This plate closes the top of a flat, round air chamber in a small hot-air engine and carries the whole drive. Positions are from its centre.

- Six M2 screws on an 83 mm circle, evenly spaced from the sideways axis, clamp it to posts below.
- Threaded M4 spigots pass through it at the centre and 31 mm behind. An M4 screw passes through 15 mm behind, holding a column with a 13 mm foot.
- An O-ring seals against its underside between 74 and 78 mm diameter.
- The air below swings by 0.05 bar. A finger may push the column with 5 N, 76.5 mm up.
- It gives off heat to room air, is handled often and must stay bright.
- It must fit within a 100 mm circle and weigh under 60 g.
- 20,000 a year.

The plate has to be flat, tight and bright, so I blank it from 1 mm stainless 304, tumble it and polish it. Steel conducts worse than aluminium, but over 1 mm that hardly counts beside the resistance of the air on either face, and it needs no coating.

At 88 mm across, it leaves 1.4 mm of metal outside the 2.2 mm screw holes, more than the sheet's thickness, so the edge does not tear in the die. It weighs about 48 g; 2 mm sheet would break the limit.

The air's pressure bends it little: 1.24 × 0.005 MPa × (38/1)² = 9 MPa.

The two spigot holes are 4.1 mm, close to their M4 threads so that the parts sit in place. The column's screw gets 4.3 mm. All nine holes are plain and round, and are pierced in the same die that cuts the outline. How far the finger's push on the column bends the plate is to be tested.

The part in FreeCAD (millimetres):

```python
"""Cold plate."""

import math

import FreeCAD as App
import Part
from FreeCAD import Vector

PLATE_D, PLATE_T, SCREW_CIRCLE, POSTS, RIM_HOLE = 88, 1, 83, 6, 2.2
SPIGOT_HOLE = 4.1
FOOT_HOLE = 4.3
COLUMN_Y = 15
CYLINDER_Y = 31


def make_hole(diameter, x, y):
    return Part.makeCylinder(diameter / 2, PLATE_T + 2, Vector(x, y, -1))


def make_hot_plate():
    disc = Part.makeCylinder(PLATE_D / 2, PLATE_T)
    holes = []
    for i in range(POSTS):
        angle = 2 * math.pi * i / POSTS
        x = SCREW_CIRCLE / 2 * math.cos(angle)
        y = SCREW_CIRCLE / 2 * math.sin(angle)
        holes.append(make_hole(RIM_HOLE, x, y))
    return disc.cut(holes)


plate = make_hot_plate().cut([
    make_hole(SPIGOT_HOLE, 0, 0),
    make_hole(SPIGOT_HOLE, 0, CYLINDER_Y),
    make_hole(FOOT_HOLE, 0, COLUMN_Y),
])

result = plate
Part.show(result)
```
